Under a drone's rotor, a cranked arm with a spray head hangs from a standing steel tube. A two-part housing joins tube and arm; this is one part of it. 80,000 a year, four per aircraft.

Depths are in mm below the housing's top, which lies 2 below the turning rotor.

- Tube: 18 across, ending at 64. Two flats, 16 apart, from 26 to 42; a groove, 16 across and 3 wide, from 53.
- A rubber sleeve on the tube, 23 across, from 1.5 to 14.5, should be squeezed to damp vibration.
- Arm: a 26 mm square tenon below a 30 mm square flange, which lies at 67.5 to 69.9. The arm's round neck starts at 84.5.
- A hose and wires pass from the tube into the hollow tenon.
- Load: 0.35 kg, 82 to one side, at 2 g. The arm must not turn on the tube.
- Spray and hosing.

Both halves can come from one mould if each has two screw wells on one side and two bosses on the other; the second half is the first turned round. I mould them in glass-filled nylon, which is stiff and holds thread-forming 2.9 mm screws.

The shell has a 2.2 mm wall, which thins to 1.9 mm on the upper cone and to 1.3 mm at the lower rim, and is 84 mm long. It is 39 mm across at the top and swells to 48 mm to take the screws and the square tenon. Only ribs touch the neighbours, so no wall grows thick:

- Two ribs close to 22 mm round the 23 mm sleeve, which squeezes its 2.5 mm wall by a fifth.
- Two ribs lie on one of the tube's flats and stop the arm from turning.
- One rib, 2.2 mm thick at the joint, sits in the 3 mm groove and carries the weight.
- Two ribs hold the tenon; its flange rests on the upper one.

The ribs thicken slightly toward the wall, so the half leaves the mould freely.

The model, in CadQuery:

```python
"""Stalk clamp half. Two of these close round the spindle (the tube) and the arm's tenon.

z = 0 is the housing's top and z points up, so a depth of 53 is z = -53.
"""

from math import radians, tan
import cadquery as cq

Y = cq.Vector(0, 1, 0)
Z = cq.Vector(0, 0, 1)
BOTH = (-1, 1)
PILOT = {2.9: 2.3, 3.5: 2.8, 4.2: 3.3}  # for thread-forming screws


def peg(at, along, d, length, draft=0):
    """A round boss or core pin, d across at its foot."""
    if draft:
        return cq.Solid.makeCone(d / 2, d / 2 - length * tan(radians(draft)), length, cq.Vector(*at), along)
    return cq.Solid.makeCylinder(d / 2, length, cq.Vector(*at), along)


def pilot(at, along, screw, depth):
    """A moulded hole for a thread-forming screw."""
    return peg(at, along, PILOT[screw] + 0.1, depth, 0.6)


WELL_FLOOR = 2.5
FITTING_Z = 86  # the housing's top; this, GROOVE_Z and SPINDLE_FLAT_Z are measured down the tube from a face 86 above that top
GROOVE_Z, GROOVE_D, GROOVE_W = 139, 16, 3  # the atomizer's stalk hangs in it
SPINDLE_FLATS, SPINDLE_FLAT_Z = 16, (112, 128)  # they hold the spindle while its nut is tightened, and key the stalk
STALK_WALL = 2.2
STALK_SLEEVE = [(19.5, 0), (19.5, -27, 4), (24, -35, 6), (23.5, -77, 6), (20, -84)]  # radius, z
SLEEVE_SCREWS = [(16, -46), (16, -62.3)]  # each half has these two wells, and two bosses opposite
STALK_KEYS = [FITTING_Z - z for z in (SPINDLE_FLAT_Z[0] + 3, SPINDLE_FLAT_Z[1] - 3)]
STALK_GROOVE_Z, STALK_GRIPS, STALK_BUSH_D = FITTING_Z - GROOVE_Z - GROOVE_W / 2, (-4.5, -11.5), 23  # two ribs squeeze a rubber bush by a fifth
TENON_HALF = 13
TENON_RIBS = (-71, -81.5)
RIB_HALF = 1.1


def stalk_wells(spots, floor=WELL_FLOOR):
    return [p for x, z in spots for p in (peg((x, floor, z), Y, 6.2, 30, -1), peg((x, floor, z), -Y, 3.1, WELL_FLOOR))]


def sleeve_body(inset=0):
    outline = [(r - inset, z + inset * ((k == 0) - (k == len(STALK_SLEEVE) - 1)), *blend) for k, (r, z, *blend) in enumerate(STALK_SLEEVE)]
    points = [(0, outline[0][1]), *[(c[0], c[1]) for c in outline], (0, outline[-1][1])]
    section = cq.Sketch().polygon([*points, points[0]])
    for r, z, blend in outline[1:-1]:
        section = section.reset().vertices(cq.NearestToPointSelector((r, z, 0))).fillet(blend)
    return (
        cq.Workplane("XZ")
        .placeSketch(section.reset())
        .revolve(360, (0, 0), (0, 1))
        .rotate((0, 0, 0), (0, 0, 1), -90)
    )


def rib(half, y, z, depth, draft):
    """A rib across the sleeve, from y outwards, thickening by the draft angle."""
    grow = depth * tan(radians(draft))
    return (
        cq.Workplane("XZ", origin=(0, y + depth, z))
        .rect(2 * (half + grow), 2 * (RIB_HALF + grow))
        .workplane(offset=depth)
        .rect(2 * half, 2 * RIB_HALF)
        .loft(ruled=True)
    )


def tenon(half, z0, z1, r=4):
    return (
        cq.Workplane("XY", origin=(0, 0, z0))
        .polyline([(-half, 0), (0.2 - half, -half), (half - 0.2, -half), (half, 0), (half - 0.2, half), (0.2 - half, half)])
        .close()
        .extrude(z1 - z0)
        .edges("|Z and (>Y or <Y)")
        .fillet(r)
    )


bosses = [peg((s * x, 0, z), Y, 9.2 if s > 0 else 6, 30, -1) for x, z in SLEEVE_SCREWS for s in BOTH]
ribs = [rib(30, 0, z, 30, 0.6) for z in (*STALK_GRIPS, STALK_GROOVE_Z, *TENON_RIBS)]
ribs += [rib(9, SPINDLE_FLATS / 2, z, 20, 0.8) for z in STALK_KEYS]
cavity = sleeve_body(STALK_WALL)
for piece in ribs + bosses:
    cavity = cavity.cut(piece)

half_space = cq.Workplane("XY", origin=(0, 0, -90)).box(60, 30, 100, centered=(True, False, False))
shell = sleeve_body().intersect(half_space).cut(cavity)

cuts = [
    peg((0, 0, -1), -Z, STALK_BUSH_D - 1, 14),
    peg((0, 0, STALK_GROOVE_Z + 3), -Z, GROOVE_D, 6),
    tenon(TENON_HALF, TENON_RIBS[1] - 3, TENON_RIBS[0] + 2),
]
cuts += stalk_wells(SLEEVE_SCREWS) + [pilot((-x, 0, z), Y, 2.9, 14.5) for x, z in SLEEVE_SCREWS]
for piece in cuts:
    shell = shell.cut(piece)

result = shell
```
